Please design the pivot pin for the fingers of a claw. It passes through two aluminium plates, each 5 mm thick and 34 mm apart, with reamed 6 mm holes. Between them swings a finger bar with two bushes of 6 mm bore and 6 mm length; their middles are 13.7 mm either side of the centre.

At worst, one bush presses on the pin with 400 N. The bar swings about 80°, slowly.

The pin goes in from one side. It has to come out again in the field with simple tools, for a new bush. For retaining parts we stock DIN 6799 clips of size 5, 0.7 mm thick. Rain, mud and decontamination wash. Each claw has four pins: 480 a year.

The pin bends between plate and bush. One side carries up to 400 N at a lever of 19.5 − 13.7 = 5.8 mm, which gives 2320 N mm. On a 5.96 mm shank that is 112 MPa, about half the yield of 303 stainless. This steel also stands the wash and turns cleanly from bar.

The shank is 0.04 mm under 6 mm, so it slides through plates and bushes by hand. A head 9 mm across and 1.2 mm high stops it on one side.

The plates and their gap add up to 44 mm. The clip's groove starts at 44.15 mm, is 0.9 mm wide and has a 5 mm root. The clip therefore snaps in without force, and the pin has at most 0.35 mm of end play. Beyond the groove, 1.4 mm of metal backs the clip. The groove lies outside the plates, so it carries none of the bending.

CAD program (CadQuery, mm):

```python
"""Plate pin."""

import cadquery as cq

CLAW_GAP = 34
PLATE_T = 5
PIN_D = 6
PIN_PLAY = 0.04
PIN_HEAD_D = 9
PIN_HEAD_H = 1.2
PIN_END = 1.4
CLIP_ROOT = 5


def linkage_pin(grip, edge=0.3):
    """Head below z = 0, then the length that it holds together, and the groove of its clip."""
    groove = grip + 0.15
    head = cq.Workplane("XY").circle(PIN_HEAD_D / 2).extrude(-PIN_HEAD_H).edges("%CIRCLE").chamfer(edge)
    shank = (
        cq.Workplane("XY")
        .circle((PIN_D - PIN_PLAY) / 2)
        .extrude(groove + 0.9 + PIN_END)
        .faces(">Z")
        .edges()
        .chamfer(edge)
    )
    clip = cq.Workplane("XY", origin=(0, 0, groove)).circle(PIN_HEAD_D / 2).circle(CLIP_ROOT / 2).extrude(0.9)
    return head.union(shank).cut(clip)


PLATE_GRIP = CLAW_GAP + 2 * PLATE_T

result = linkage_pin(PLATE_GRIP)
```
